- Protects two gear reducers under the front of a tracked carrier when it grounds on a stone, and ties together the two plates that carry them.
- The carrying plates stand upright and lengthwise, 8 mm thick, with inner faces 456 mm apart. Their lower edge lies 134 mm above the ground, from 139 mm behind the reducers' output axis (datum) to 67 mm ahead of it, and then rises forward at 50°.
- The reducers' lowest points are 150 mm above the ground.
- A sheet guard hangs in front. Its lower edge lies 156 mm above the ground, and its inner face there is 88 mm ahead of the datum.
- At least 120 mm must stay clear below.
- Load: half the empty machine, 1.2 kN, on one stone midway between the plates.
- Mud and water fall in from above and must get out.
- Yearly need: 200.

A flat 3 mm strip 134 mm wide has a section modulus of only 201 mm³. The 1.2 kN on a 456 mm span gives 137 N m, or 680 MPa, so flat sheet fails.

I bend both ends up at 50°, each with a 27 mm ramp. At the middle slot the section then has about 1,090 mm³, and the stress falls to 125 MPa in S355. The ramps also let the plate slide up over a stone in both directions.

The sheet is cut 456 mm wide to fit between the plates and is welded to them. Its underside is level with their lower edges at 134 mm, which leaves 13 mm under the reducers. Three slots of 44 × 15 mm drain it. Laser and press brake do all of this with two bends.

The model, in OpenSCAD:

```openscad
// Skid plate. Ties the carrying plates together. Its front ramp stands behind the lower edge of the guard.
//
// x points forward and z up. The origin lies in the underside, midway between the plates and 88 mm below the reducers' output axis.

$fn = 96;

DRIVE_PLATE_Y = 228;
SKID_T = 3;
SKID_FLAT = 134;
SKID_RAMP = [50, 27];  // angle, length
SKID_DRAINS = [-62, 0, 62];  // under both reducers
SLOT = [44, 15];

BEND_STEPS = 24;
eps = 0.01;

angle = SKID_RAMP[0];
ramp = SKID_RAMP[1];
wide = 2 * DRIVE_PLATE_Y;
flat = SKID_FLAT - 4 * SKID_T * tan(angle / 2);

// A point on the front bend, at radius r and a degrees past the flat.
function bend(r, a) = [flat / 2 + r * sin(a), 2 * SKID_T - r * cos(a)];

module profile() {
    along = ramp * [cos(angle), sin(angle)];
    front = concat(
        [for (i = [0 : BEND_STEPS]) bend(2 * SKID_T, angle * i / BEND_STEPS)],
        [bend(2 * SKID_T, angle) + along, bend(SKID_T, angle) + along],
        [for (i = [BEND_STEPS : -1 : 0]) bend(SKID_T, angle * i / BEND_STEPS)]
    );
    rear = [for (i = [len(front) - 1 : -1 : 0]) [-front[i][0], front[i][1]]];
    polygon(concat(front, rear));
}

module slot(size) {
    hull()
        for (s = [-1, 1])
            translate([s * (size[0] - size[1]) / 2, 0])
                circle(d = size[1]);
}

difference() {
    rotate([90, 0, 0])
        linear_extrude(wide, center = true)
            profile();
    for (y = SKID_DRAINS)
        translate([0, y, -eps])
            linear_extrude(SKID_T + 2 * eps)
                slot(SLOT);
}
```
